The two halves of a robotic mower roll against each other by 10 degrees each way, and this part carries the bearings on the rear half's front wall. From that wall's face, the wall has a 35.3 mm bore and four M4 inserts on a 45 mm circle, at 45 degrees to the vertical. Two flanged bushes, 28 mm outside with 12 mm sleeves and 2 mm flanges, run on a 25 mm pivot, whose shoulder stands 11 mm in front of the face and whose retaining ring bears 26.3 mm behind it. A 6 mm pin on the pivot, 22 mm below the axis, ends 4 mm in front of the face and must limit the roll. A rubber sleeve bridges the gap to the pivot's 59.4 mm flange. Lifting the mower by one end puts 14 N m across the axis; hose water must stay out, and 2,000 are needed yearly.

Both bushes must lie in line, so one 28 mm bore runs right through, finished in one chucking. Turned 6061 aluminium suits 2,000 a year and resists corrosion.

Shoulder and ring, less the two bush flanges and 0.3 mm of end play, fix the length at 33 mm: 9 in front of the wall and 24 behind. The flange is 60 mm across, to match the pivot's for the rubber sleeve. The 35 mm spigot centres the part and has a 2 mm wide groove for an O-ring. Under that groove 2.4 mm of wall remains, where even the full 14 N m gives only 14,000 / 1,625 = 9 MPa.

The four screw heads sink into 8 mm counterbores and end 0.5 mm below the face, clear of the turning pivot.

For the stop, a 13.7 mm blind hole surrounds the 6 mm pin. It leaves 3.85 mm each way, which at 22 mm radius is 10 degrees. The walls beside it are thin, 1.15 mm.

The part in CadQuery (millimetres):

```python
"""Joint housing. Z runs forward along the pivot's axis and Y points up; the wall's face is at z = 50."""

import math
import cadquery as cq

CLEAR = 4.5


def polar(r, angle):
    return r * math.cos(math.radians(angle)), r * math.sin(math.radians(angle))


def circle_of(r, count, start=0):
    return [polar(r, start + k * 360 / count) for k in range(count)]


TUB_FRONT = 50
ROLL = 10
JOINT_D = 60
BUSH_D = 28
HOUSING_D = 35
HOUSING_BACK = 26
HOUSING_FACE = 59
JOINT_SCREWS = circle_of(22.5, 4, 45)
STOP_PIN_R = 22
STOP_PIN_D = 6

HOUSING_OUTSIDE = [(HOUSING_D / 2 - 0.8, HOUSING_BACK), (HOUSING_D / 2, HOUSING_BACK + 0.8), (HOUSING_D / 2, TUB_FRONT), (JOINT_D / 2, TUB_FRONT), (JOINT_D / 2, HOUSING_FACE - 0.5), (JOINT_D / 2 - 0.5, HOUSING_FACE)]
HOUSING_INSIDE = [(BUSH_D / 2 + 0.5, HOUSING_FACE), (BUSH_D / 2, HOUSING_FACE - 0.5), (BUSH_D / 2, HOUSING_BACK + 0.5), (BUSH_D / 2 + 0.5, HOUSING_BACK)]
STOP_HOLE = round(STOP_PIN_D + 4 * STOP_PIN_R * math.sin(math.radians(ROLL / 2)), 1)
HOUSING_SEAT, STOP_HOLE_FLOOR = TUB_FRONT + 4.5, TUB_FRONT + 2
HOUSING_GROOVE = (HOUSING_D - 2.2, TUB_FRONT - 7, TUB_FRONT - 5)


def groove(root, z0, z1):
    return cq.Workplane("XY", origin=(0, 0, z0)).circle(root / 2 + 3).circle(root / 2).extrude(z1 - z0)


housing = (
    cq.Workplane("XZ")
    .polyline(HOUSING_OUTSIDE + HOUSING_INSIDE)
    .close()
    .revolve(360, (0, 0), (0, 1))
    .cut(groove(*HOUSING_GROOVE))
    .faces(">Z")
    .workplane(origin=(0, 0, HOUSING_FACE))
    .pushPoints(JOINT_SCREWS)
    .cboreHole(CLEAR, 8, HOUSING_FACE - HOUSING_SEAT)
    .faces(">Z")
    .workplane(origin=(0, 0, HOUSING_FACE))
    .pushPoints([(0, -STOP_PIN_R)])
    .hole(STOP_HOLE, HOUSING_FACE - STOP_HOLE_FLOOR)
)

result = housing
```
